The beam of our measuring machine is clad in long sheet covers. Across its front runs a dark aluminium band, 2.4 m long, set back 27 mm between two pale covers whose edges are 292 mm apart. At the band's right end we want a separate plain field for the machine's labels, at least 250 mm long, so that a relabelled machine doesn't need a new band.

The field ends at the right where the covers end; a motor hood starts there. The band behind it is flat, 2 mm thick and powder-coated. It must not be drilled, because cables and a belt run behind it. The field has to look as if it belongs: dark, flat, with even gaps. No load but its own weight and the bridge's gentle starts. Twenty a year, indoors.

With no holes allowed in the band, the panel is taped on, and so it should be light, flat and stiff. A laser-cut blank of 3 mm 5052 aluminium does that: 265 × 290 mm weighs about 0.6 kg, and tape over its whole back holds that easily.

At 290 mm high it leaves a gap of 1 mm to each pale cover, and it ends flush with the covers, 1 mm short of the motor hood. Gaps this narrow show small errors in placing it by hand: 0.5 mm too high leaves 0.5 mm above and 1.5 mm below. So 1 mm shims go into both gaps while it is taped on.

The 3 mm thickness gives a visible step on the band, so the panel reads as a field of its own. It still lies 24 mm behind the pale covers and is not knocked off. Corners are rounded by 3 mm, and it gets the band's dark powder coat. It needs no bends or holes.

The part in CadQuery (millimetres):

```python
"""End panel. Taped onto the right end of the front's dark band; y is up."""

import cadquery as cq

COVER_X = (-1030, 1406)
SEAM = 1
COVER_Z = (2371, 2723, 3015, 3320)  # underside, edges of the dark band, top
END_PANEL_X, END_PANEL_T = 1140, 3  # the panel's left edge, measured as COVER_X is, and its thickness

length = COVER_X[1] - SEAM - END_PANEL_X
height = COVER_Z[2] - COVER_Z[1] - 2 * SEAM

result = (
    cq.Workplane("XY")
    .box(length, height, END_PANEL_T, centered=(False, True, False))
    .edges("|Z")
    .fillet(3)
)
```
